The left wall of a wall-hung bathroom cabinet carries a drawer runner and one of the hangers. Sizes run forward from the wall and up from the lower edge, on the inner face.

- Bottom board: 16 thick, 440 deep. Two top rails: 421 to 437 up, 0–96 and 344–440 forward. Their ends take cam pins at 44 and 396 forward and 8 mm dowels at 76 and 364, all at mid-thickness.
- Lower back rail: 0–16 forward, 16–112 up; pin 60 up, dowel 92 up.
- Dowels stand 11 mm out of the boards; pins have an 11 mm thread for a 5 mm hole.
- Hanger: six 6.3 mm Euro screws reaching 12 mm in, at 37 and 69 forward, 343, 375 and 407 up. Load 1,050 N down, 1,100 N outward.
- Runner: three 3.5 mm screws reaching 13 mm in, at 84, 244 and 404 forward, 60 up.
- Wall rail: 313 to 403 up, 8 mm proud of the wall, ending 2 mm beyond the inner face. It must not show outside.
- Steam; 3,000 a year.

The panel must hold many screws on one face and look whole on the other. I choose 16 mm melamine-faced MDF, 440 × 437 mm, routed and drilled from the inner face in one clamping. Steam swells plain MDF where it is cut, so the board must be the moisture-resistant grade. Its front and lower edges also get 1 mm ABS bands, which come on top of these sizes.

The hanger decides the fixing. Its 1,050 N and 1,100 N combine to 1,520 N, about 250 N for each of six screws on average. Their 5 mm holes are 13 mm deep, which leaves 3 mm of board outside.

The wall rail ends in a blind recess instead of a notch, so nothing shows. The recess is 14 mm deep from the wall, 130 mm high and 10 mm into the board. That leaves 6 mm of outer skin, 20 mm above and below the rail for levelling, and 8 mm beyond its end for sideways setting.

The recess has 6 mm corners, as a router leaves them. Dowel holes are 12 mm deep, 1 mm more than the dowels need, so that glue has somewhere to go.

The model, in CadQuery:

```python
"""Cabinet left side."""

import cadquery as cq

board = 16
band = 1
height = 437
cabinet_d = 440
hanger_screw = (6.3, 30)
runner_screw = (3.5, 15)
dowel_d = 8
dowel_in_face = 11
pin_hole = 5
pin_thread = 11
cam_ys, dowel_ys, joint_zs = (-44, -396), (-76, -364), (board / 2, height - board / 2)
cabinet_pins = [(y, z) for z in joint_zs for y in cam_ys] + [(-board / 2, board - cam_ys[0])]
module_dowels = [(y, z) for z in joint_zs for y in dowel_ys]
cabinet_dowels = module_dowels + [(-board / 2, board - dowel_ys[0])]
hanger_w = 18
hanger_zs = (-72, 18)
hook_z = height - board - hanger_zs[1]  # the top board lies on the hanger
hanger_screws = [(y, z) for y in (-37, -69) for z in (4, -28, -60)]
wall_rail_h = 90
rail_notch_d, rail_notch_h, rail_rebate, router_r = 14, wall_rail_h + 40, 10, 6
buffer_t = 3
front_y = -(cabinet_d + band + buffer_t)
box_d = 400
box_floor = 48
box_rear = front_y + box_d
runner_t = 2
runner_screws = [(y, 12) for y in (-40, -200, -360)]


def pilot(screw, through):
    """Pilot holes for a screw that first passes through a piece so thick."""
    d, length = screw
    return round(0.7 * d, 1), length - through + 0.5


# The wall rail ends in a blind rebate in an outer side.
rebate = (
    cq.Workplane("YZ", origin=(0, 0, hook_z - wall_rail_h / 2))
    .rect(2 * rail_notch_d, rail_notch_h)
    .extrude(-rail_rebate)
    .edges("|X")
    .fillet(router_r)
)

result = (
    cq.Workplane("YZ")
    .moveTo(-cabinet_d, 0)
    .rect(cabinet_d, height, centered=False)
    .extrude(-board)
    .pushPoints(cabinet_dowels)
    .hole(dowel_d, dowel_in_face + 1)
    .pushPoints([(y, hook_z + z) for y, z in hanger_screws])
    .hole(pin_hole, hanger_screw[1] - hanger_w + 1)
    .cut(rebate)
    .pushPoints(cabinet_pins)
    .hole(pin_hole, pin_thread + 1)
    .pushPoints([(box_rear + y, box_floor + z) for y, z in runner_screws])
    .hole(*pilot(runner_screw, runner_t))
)
```
